A belt runs along the right prong of a welding robot's forearm, close to the arc. Its chamber needs a removable lid that keeps out spatter and dust, to IP54.

Datum: the wrist axis on the prong's flat rim. Sizes in mm, as (towards elbow, up).
- Rim outline, corners with radius: (334,34,5) (290,57,8) (253,57,120) (55,35,200) (-35,35,28) (-35,-35,28) (40,-35,200) (160,-27,200) (316,-44,6).
- M3 threads, 6 deep: (326,31) (224,49) (114,37) (-19,26) (-19,-26) (114,-24) (224,-28) (310.5,-37.6).
- Gasket on the rim: 1 thick when squeezed.
- Two pulleys, 26 across, at (0,0) and (225.3,23), stand 7 above the rim; the belt stands 5.5 above it.
- Loads: knocks against jigs only.
- It should add little width to the arm.
- 400 a year.

Hot spatter rules out a plastic lid. A shallow aluminium shell follows the curved outline, and sand casting needs only a cheap pattern for 400 a year.

The lid is 10 mm high over the gasket, with walls of 3.2 to 3.7 mm. Its top edge slopes in to a smaller crown, so it glances off a jig instead of catching.

The pulleys decide the height. The cast ceiling would leave them only 0.8 mm, too little for a sand casting. Two round reliefs, 33 mm across, are therefore milled 1 mm deeper over the pulleys. They give 1.8 mm of clearance and leave 2.2 mm of metal, while the rest of the roof stays thicker.

The rim is cast with 2 mm of stock and milled flat for the gasket. Eight posts inside carry the M3 screws. Their heads sink in 6 mm counterbores onto 4.5 mm of metal, so an M3 x 10 screw reaches 4.5 mm into the prong and its head ends about level with the sloping edge.

CAD program (FreeCAD, mm):

```python
"""Right fork cover, where it sits on the forearm: the wrist axis is at y = -755, z = 0, and the prong's rim at x = -58. The elbow lies toward +y, up is +z, and the lid's outside looks to -x."""

import math
import FreeCAD as App
import Part
from FreeCAD import Vector

CLEAR = {3: 3.4}  # ISO 273

FOREARM_LENGTH = 755  # from the origin forward to the wrist axis
STOCK = 2  # machining stock on the castings
GASKET = 1
BELT_PITCH = 3
PULLEY_WIDTH = 9

J5_CENTRES = (175 - 24) * BELT_PITCH / 2  # a belt of 175 teeth on two pulleys of 24
J5_AXIS = (-FOREARM_LENGTH, 0)
FORK = [(-421, 34, 5), (-465, 57, 8), (-502, 57, 120), (-700, 35, 200), (-790, 35, 28), (-790, -35, 28), (-715, -35, 200), (-595, -27, 200), (-439, -44, 6)]
FORK_CROWN = [(-448, 31, 5), (-480, 48, 8), (-504, 48, 110), (-700, 27, 200), (-782, 27, 22), (-782, -28, 22), (-736, -28, 30), (-690, -4, 40), (-450, -6, 6)]
FORK_RIM = 58
FORK_OUTSIDE = 69
FORK_COVER_WALL = 3.2
FORK_SCREWS = [(-429, 31), (-531, 49), (-641, 37), (-774, 26), (-774, -26), (-641, -24), (-531, -28), (-444.5, -37.6)]
WRIST_MOTOR_Z = 23
J5_MOTOR = (J5_AXIS[0] + math.sqrt(J5_CENTRES**2 - WRIST_MOTOR_Z**2), WRIST_MOTOR_Z)
PULLEY_X = 56
COVER_SEAT, PULLEY_GAP = 63.5, 1.8  # under the screws' heads; between the pulleys and the cover's milled reliefs

X = Vector(1, 0, 0)


def border(points, inset=0):
    """An outline, moved inward by inset: (start, middle, end) of the arc at each of its points, which are (y, z, radius), counterclockwise."""
    spots = [complex(y, z) for y, z, r in points]
    sides = []  # the outward normal of each straight, and its distance from the origin
    for a, b in zip(spots, spots[1:] + spots[:1]):
        normal = (b - a) / abs(b - a) * -1j
        sides.append((normal, (normal.conjugate() * a).real - inset))
    arcs = []
    for k, (y, z, r) in enumerate(points):
        (n0, c0), (n1, c1) = sides[k - 1], sides[k]
        turn = (n0.conjugate() * n1).imag
        r = max(r - inset, 0.5) if turn > 0 else -max(r + inset, 0.5)
        centre, middle = 1j * (n0 * (c1 - r) - n1 * (c0 - r)) / turn, n0 + n1
        arcs.append((centre + r * n0, centre + r * middle / abs(middle), centre + r * n1))
    return arcs


def outline(x, points, inset=0):
    arcs = [[Vector(x, p.real, p.imag) for p in arc] for arc in border(points, inset)]
    edges = []
    for (start, middle, end), following in zip(arcs, arcs[1:] + arcs[:1]):
        edges.append(Part.Arc(start, middle, end).toShape())
        edges.append(Part.LineSegment(end, following[0]).toShape())
    return Part.Wire(edges)


# Casting
rim, eaves = FORK_RIM + GASKET - STOCK, FORK_OUTSIDE - FORK_COVER_WALL

room = Part.makeLoft([outline(-(rim - 1), FORK, 3.4), outline(-(eaves - 3.2), FORK, 3.7), outline(-eaves, FORK_CROWN, 1)], True, True)
bosses = []
for y, z in FORK_SCREWS:
    base = Vector(-(rim - 2), y, z)
    boss = Part.makeCone(8.2 / 2, 9 / 2, FORK_OUTSIDE - (rim - 2), base, -X)
    # the cone's seam is turned into the nearby wall, so that the boss keeps one unbroken side
    bosses.append(boss.rotated(base, X, 180 if z > 0 else 0))
room = room.cut(bosses)

cover = Part.makeLoft([outline(-rim, FORK, 0.2), outline(-eaves, FORK), outline(-FORK_OUTSIDE, FORK_CROWN)], True, True)
cover = cover.cut(room)

# Rim
cover = cover.cut(Part.makeBox(STOCK + 1, 400, 140, Vector(-(FORK_RIM + GASKET), -810, -70)))

# Motor and wrist pulley reliefs
relief_depth = PULLEY_X + PULLEY_WIDTH + PULLEY_GAP - eaves
cover = cover.cut([Part.makeCylinder(33 / 2, relief_depth, Vector(-eaves, y, z), -X) for y, z in (J5_MOTOR, J5_AXIS)])

# Screws
holes = []
for y, z in FORK_SCREWS:
    head = Vector(-FORK_OUTSIDE, y, z)
    hole = Part.makeCylinder(CLEAR[3] / 2, FORK_OUTSIDE - FORK_RIM, head, X)
    holes.append(hole.fuse(Part.makeCylinder(6 / 2, FORK_OUTSIDE - COVER_SEAT, head, X)).removeSplitter())
cover = cover.cut(holes)

result = cover
Part.show(result)
```
